- Two of these hold a 77 g camera on the nose of a spraying drone, one at each side, and let its tilt be set.
- Datum: the nose's outer face, on the camera's centre line.
- Nose: a plastic wall with a 3.4 mm hole for an M3 screw, 48 mm to each side.
- Camera: flat lugs face outward 20 mm to each side, with an M3 thread 14 mm in front of the wall. The thread is the tilt axis.
- The camera's wide body begins 24 mm in front of the wall and must clear the bracket as it tilts by up to 30° either way.
- Load: 1.5 N each in a 4 g landing, besides the clamping of the screws.
- Wet with pesticide mist and rinsed daily.
- Needed: 2,000 a year.

Two flat faces at right angles, a wall and a lug, call for a plain angle. It is laser cut from 1.5 mm 5052-H32, which takes a tight bend, then bent once and anodised. The inner radius equals the thickness.

One leg lies on the nose and reaches 58 mm from the centre line, 10 mm past its screw. The ear stands out 20 mm against the camera's lug. Both holes are 3.4 mm, so the M3 screw in the ear serves as pivot and clamp.

The strip is 16 mm high. That puts the ear's front corners 6 mm ahead of the pivot and 8 mm above or below it, 10 mm away in all. The back of the camera's body also lies 10 mm from the pivot, so the corners would touch it only at 53° of tilt, well past the 30° asked for. The bracket is symmetrical about its mid-height, so the same piece turned over fits the other side.

CAD program (FreeCAD, mm):

```python
"""Camera bracket. An angle: its leg lies on the nose along y, and its ear stands out along x."""

import math

import FreeCAD as App
import Part
from FreeCAD import Vector

CLEAR = {3: 3.4, 4: 4.5, 5: 5.5, 6: 6.6}
CAMERA_SCREW_X = 48
CAMERA_LUG_HALF = 20
CAMERA_PIVOT = 14


def rod(start, along, d, length):
    return Part.makeCylinder(d / 2, length, Vector(*start), Vector(*along))


BRACKET_T, BRACKET_H, BRACKET_TO, BRACKET_EAR = 1.5, 16, 58, 20

ear = CAMERA_LUG_HALF
z = -BRACKET_H / 2
outer = 2 * BRACKET_T
inner = BRACKET_T

# Both bends share one centre
centre = Vector(outer, ear + outer, z)
diagonal = Vector(-math.sqrt(0.5), -math.sqrt(0.5), 0)

p1 = Vector(outer, ear, z)
p2 = Vector(BRACKET_EAR, ear, z)
p3 = Vector(BRACKET_EAR, ear + BRACKET_T, z)
p4 = Vector(BRACKET_T + inner, ear + BRACKET_T, z)
p5 = Vector(BRACKET_T, ear + BRACKET_T + inner, z)
p6 = Vector(BRACKET_T, BRACKET_TO, z)
p7 = Vector(0, BRACKET_TO, z)
p8 = Vector(0, ear + outer, z)

section = Part.Wire([
    Part.LineSegment(p1, p2).toShape(),
    Part.LineSegment(p2, p3).toShape(),
    Part.LineSegment(p3, p4).toShape(),
    Part.Arc(p4, centre + diagonal * inner, p5).toShape(),
    Part.LineSegment(p5, p6).toShape(),
    Part.LineSegment(p6, p7).toShape(),
    Part.LineSegment(p7, p8).toShape(),
    Part.Arc(p8, centre + diagonal * outer, p1).toShape(),
])
part = Part.Face(section).extrude(Vector(0, 0, BRACKET_H))
part = part.cut(rod((-1, CAMERA_SCREW_X, 0), (1, 0, 0), CLEAR[3], 4))
part = part.cut(rod((CAMERA_PIVOT, ear - 1, 0), (0, 1, 0), CLEAR[3], 4))

result = part
Part.show(result)
```
